In the middle of a flat joint motor, one fixed part must carry the stator outside and an 8:1 planetary stage inside. From its lower end, the stator's 41 mm bore, with a flat 20 mm from the axis at 180°, covers 0 to 9.8 mm; two bearings 37 mm across occupy 0.5 to 4.5 mm and 12.3 to 16.3 mm; and three planets of 37 teeth, module 0.4, 20° and shift 0.63, tip 16 mm, run at 10.2 mm radius from 4.9 to 11.9 mm round a 12-tooth sun. A cover with a 44.4 mm recess seats at 14.8 mm and is held by eight M2.5 screws on a 40.4 mm circle from 22.5° that reach 2.8 mm down. The teeth see 9.6 N m at peak and the upper bearing 1.23 kN; 3,000 a year, with little backlash allowed.

With the ring fixed, 8:1 takes seven times the sun's teeth, so 84. A profile shift of 3.14 brings them out to the planets, with tips at 34.9 mm and roots at 36.6 mm. The roots lie just inside the 37 mm bearing seats, so a broach passes straight through.

I use 42CrMo4 tube already tempered to 30 HRC. It is hard enough to run against the planets and soft enough to broach, and with no quench afterwards nothing warps. The seats are then ground true to the teeth within 0.016 mm. The toothed band between them is the shoulder for both bearings.

Outside, 40.96 mm leaves a thin bond line to the stator, a flat keys it, and a 44 mm rim stops it at 9.8 mm. The rim takes the M2.5 threads, 3.5 mm deep. They have only about 0.5 mm of metal on either side, the tightest place in the part.

The model, in CadQuery:

```python
"""Ring gear hub."""

from math import acos, cos, degrees, pi, radians, sin, tan
import cadquery as cq

LEAD_IN = 0.3  # chamfer at the lower end, on the bearing seat and the stator's seat
EDGE = 0.2  # broken edges
MAIN_D = 37
MAIN_W = 4
MAIN_SEAT_D = MAIN_D - 0.01
REAR_T = 5
RING_H = 17
MOUNT_START = 22.5
HUB_M = 2.5
HUB_SCREWS = 8
HUB_PCD = 40.4
HUB_RECESS_H = 1.7
CAP_STANDS = 10.5
MODULE = 0.4
PRESSURE_ANGLE = 20
RING_THINNING = 0.024  # the ring has more room than the sun: the aluminium carrier moves the planets toward it as it warms
RING_TEETH = 84
RING_SHIFT = 3.14
RING_TIP_D = 34.9
RING_ROOT_D = 36.6
PLANET_W = 7
PLANET_PLAY = 0.1
WASHER_T = 0.3
GEAR_ROOM = PLANET_W + 2 * (WASHER_T + PLANET_PLAY)
HUB_D, HUB_RIM_H, HUB_THREAD_H, MAIN_PROUD = 44, 5, 3.5, 1.5
STATOR_BORE, HUB_FLAT, BOND = 41, 0.5, 0.04
SHEET_T, SHEETS = 0.35, 28
STACK_H = SHEET_T * SHEETS
Z_REAR = CAP_STANDS
Z_RING = Z_REAR + REAR_T
Z_FRONT = Z_RING + RING_H
Z_HUB_TOP = Z_FRONT + HUB_RECESS_H
Z_FLANGE = Z_HUB_TOP + MAIN_PROUD - MAIN_W
Z_GEARS = Z_FLANGE - GEAR_ROOM
Z_HUB = Z_HUB_TOP - HUB_RIM_H - STACK_H
HUB_H = Z_HUB_TOP - Z_HUB


def polar(r, angle):
    return r * cos(radians(angle)), r * sin(radians(angle))


def profile(*corners):
    """The (radius, z) outline of a turned piece, from corners (diameter, z) or (diameter, z, chamfer)."""
    places, outline = [cq.Vector(c[0] / 2, c[1]) for c in corners], []
    for k, corner in enumerate(corners):
        here, sides = places[k], (places[k - 1], places[(k + 1) % len(places)])
        outline += [here + (side - here).normalized() * corner[2] for side in sides] if len(corner) == 3 else [here]
    return [(p.x, p.y) for p in outline]


def half_tooth(teeth, shift, thinning, r):
    """Half the angle that an involute tooth covers at radius r; under the base circle its flank is radial."""
    pressure = radians(PRESSURE_ANGLE)
    roll = acos(min(1, MODULE * teeth / 2 * cos(pressure) / r))
    thickness = MODULE * (pi / 2 + 2 * shift * tan(pressure)) - thinning
    return degrees(thickness / (MODULE * teeth) + tan(pressure) - pressure - tan(roll) + roll)


def flank(teeth, shift, thinning, root_d, tip_d):
    """(radius, half angle) at five places from root to tip."""
    radii = [(root_d + (tip_d - root_d) * k / 4) / 2 for k in range(5)]
    return [(r, half_tooth(teeth, shift, thinning, r)) for r in radii]


def gear_outline(teeth, side):
    """A spur gear with a tooth on +x."""
    pitch, (root, at_root), (tip, at_tip) = 360 / teeth, side[0], side[-1]
    outline = cq.Workplane("XY").moveTo(*polar(root, -at_root))
    for k in range(teeth):
        mid = pitch * k
        outline = (
            outline
            .spline([polar(r, mid - half) for r, half in side[1:]], includeCurrent=True)
            .threePointArc(polar(tip, mid), polar(tip, mid + at_tip))
            .spline([polar(r, mid + half) for r, half in side[-2::-1]], includeCurrent=True)
            .threePointArc(polar(root, mid + pitch / 2), polar(root, mid + pitch - at_root))
        )
    return outline.close()


RING_FLANK = flank(RING_TEETH, RING_SHIFT, -RING_THINNING, RING_TIP_D, RING_ROOT_D)
HUB_PROFILE = profile(
    (MAIN_SEAT_D, 0, LEAD_IN), (STATOR_BORE - BOND, 0, LEAD_IN), (STATOR_BORE - BOND, STACK_H), (HUB_D, STACK_H, EDGE), (HUB_D, HUB_H, EDGE),
    (MAIN_SEAT_D, HUB_H, EDGE), (MAIN_SEAT_D, Z_FLANGE - Z_HUB), (RING_TIP_D - EDGE, Z_FLANGE - Z_HUB), (RING_TIP_D - EDGE, Z_GEARS - Z_HUB),
    (MAIN_SEAT_D, Z_GEARS - Z_HUB))

hub = cq.Workplane("XZ").polyline(HUB_PROFILE).close().revolve(360, (0, 0, 0), (0, 1, 0))

# Internal teeth between the two 6706 seats
hub = hub.cut(gear_outline(RING_TEETH, RING_FLANK).extrude(HUB_H))

# A flat keys the stator
hub = hub.cut(
    cq.Workplane("XY", origin=(-(STATOR_BORE - BOND) / 2, 0, 0))
    .box(2 * HUB_FLAT, STATOR_BORE, STACK_H, centered=(True, True, False))
)

hub = (
    hub.faces(">Z").workplane(origin=(0, 0, HUB_H))
    .polarArray(HUB_PCD / 2, MOUNT_START, 360, HUB_SCREWS)
    .hole(HUB_M, HUB_THREAD_H)
)

result = hub
```
